The last gear of a robot wrist turns the hollow tool flange. Design that wheel.

Datum: the flange's rear end face, positive to the front.
- The flange has a Ø60.015 journal from 0 forward, and six M3 threads, 10 deep, on a Ø54 circle in its end face.
- The inner ring of its bearing, Ø60 to Ø67, begins at +2 and must be held there.
- A Ø48 sleeve passes through the wheel and turns with it.
- Pinion: module 0.8, 14 teeth, profile shift +0.3, from −10 to 0, at a centre distance of 44, which an eccentric bush can shift by up to 0.2 either way.
- A fixed wall stands at −11, and a fixed housing begins at +1 outside Ø78. The room between them is Ø82.
- Ratio 96:14. Peak torque 30 N m, reversing; backlash must be as small as can be set.
- Greased and sealed. Yearly need: 60.

Ninety-six teeth at module 0.8 with a shift of −0.3 fit the pinion at 44 and give tips of Ø77.9, which leaves 2 all round in the room. The teeth carry 30 / 0.0384 = 780 N. I make the wheel of 42CrMo4: turned, drilled, hobbed and hardened, then its seat is ground so that the teeth run true to the journal. Only 0.005 is taken off the teeth for backlash, so they are lapped with their own pinion, and the eccentric bush sets the pair at assembly.

The teeth are 9.5 wide, from −9.5 to 0, and so clear the wall by 1.5. A Ø66 boss goes on to +2 and meets the bearing's inner ring. Inside it a seat of Ø60.03, 2 deep with a lead-in, centres the wheel on the journal.

Six M3 screws hold it by friction: 6 × 3.3 kN × 0.15 × 27 mm is about 80 N m. A recess of Ø62, 2 deep, sinks their heads far enough to pass the wall by 0.5. The Ø48.4 bore clears the sleeve.

The part in CadQuery (millimetres):

```python
"""Flange wheel, along X with its front toward +X; the flange's rear end face lies at x = 53."""

import math
import cadquery as cq

METRIC = {3: (0.5, 3.4, 5.5, 2.5), 4: (0.7, 4.5, 7, 3), 5: (0.8, 5.5, 8.5, 4), 6: (1, 6.6, 10, 5), 8: (1.25, 9, 13, 6),
          10: (1.5, 11, 16, 8), 12: (1.75, 13.5, 18, 10), 16: (2, 18, 24, 14)}
LEAD_IN = 0.5  # chamfer on pilots, seats and shaft ends
BEARING_FIT = 0.015  # interference of a bearing's rings: m5 shafts, N7 seats
FINE_BACKLASH = 0.005  # taken off the teeth of this wheel and its pinion, which are lapped together and set at assembly


def polar(radius, angle):
    return radius * math.cos(math.radians(angle)), radius * math.sin(math.radians(angle))


def circle_of(d, count):
    """The places on a bolt circle."""
    return [polar(d / 2, 360 * k / count) for k in range(count)]


def across(height):
    """The workplane across the X axis."""
    return cq.Workplane("YZ", origin=(height, 0, 0))


def gear_outline(plane, module, teeth, shift, backlash):
    """Involute spur teeth of 20 degrees, the first one on the workplane's +x."""
    pitch, pressure = module * teeth / 2, math.radians(20)
    base, tip, root = pitch * math.cos(pressure), pitch + module * (1 + shift), pitch - module * (1.25 - shift)
    involute = lambda r: math.sqrt(max((r / base) ** 2 - 1, 0)) - math.acos(min(base / r, 1))
    thick = module * (math.pi / 2 + 2 * shift * math.tan(pressure)) - backlash
    half = lambda r: math.degrees(thick / 2 / pitch + involute(pitch) - involute(r))
    shape = plane.moveTo(*polar(root, -half(root)))
    for k in range(teeth):
        middle = 360 * k / teeth
        shape = (
            shape.threePointArc(polar(pitch, middle - half(pitch)), polar(tip, middle - half(tip)))
            .threePointArc(polar(tip, middle), polar(tip, middle + half(tip)))
            .threePointArc(polar(pitch, middle + half(pitch)), polar(root, middle + half(root)))
        )
        if k < teeth - 1:
            shape = shape.lineTo(*polar(root, middle + 360 / teeth - half(root)))
    return shape.close()


FLANGE_MODULE, FLANGE_TEETH, FLANGE_SHIFT, FLANGE_GEARS, FLANGE_FACE = 0.8, (14, 96), 0.3, 43, 10
FLANGE_BEARING = (60, 67, 78, 10)
FLANGE_BEARINGS = (55, 73)
FLANGE_WHEEL_SCREWS = circle_of(54, 6)
FLANGE_WHEEL_BACK, FLANGE_WHEEL_WEB, FLANGE_BACK = FLANGE_GEARS + 0.5, FLANGE_GEARS + 2.5, FLANGE_BEARINGS[0] - 2  # the wheel is centred on the end of the flange's journal
SLEEVE_D = 48


def make_flange_wheel():
    back = across(FLANGE_WHEEL_BACK)
    length = FLANGE_BEARINGS[0] - FLANGE_WHEEL_BACK
    teeth = gear_outline(back, FLANGE_MODULE, FLANGE_TEETH[1], -FLANGE_SHIFT, FINE_BACKLASH)
    wheel = teeth.extrude(FLANGE_GEARS + FLANGE_FACE - FLANGE_WHEEL_BACK)
    wheel = wheel.union(across(FLANGE_WHEEL_BACK).circle(66 / 2).extrude(length))
    wheel = wheel.cut(across(FLANGE_WHEEL_BACK).circle((SLEEVE_D + 0.4) / 2).extrude(length))
    wheel = wheel.cut(across(FLANGE_WHEEL_BACK).circle(62 / 2).extrude(FLANGE_WHEEL_WEB - FLANGE_WHEEL_BACK))

    # A bore with a lead-in at its mouth.
    seat = across(FLANGE_BACK).circle(FLANGE_BEARING[0] / 2 + BEARING_FIT).extrude(FLANGE_BEARINGS[0] - FLANGE_BACK)
    wheel = wheel.cut(seat).faces(">X").edges(cq.selectors.RadiusNthSelector(0)).chamfer(LEAD_IN)

    # Through holes for screws
    screws = (
        across(FLANGE_WHEEL_BACK)
        .pushPoints(FLANGE_WHEEL_SCREWS)
        .circle(METRIC[3][1] / 2)
        .extrude(FLANGE_BACK - FLANGE_WHEEL_BACK)
    )
    return wheel.cut(screws)


result = make_flange_wheel()
```
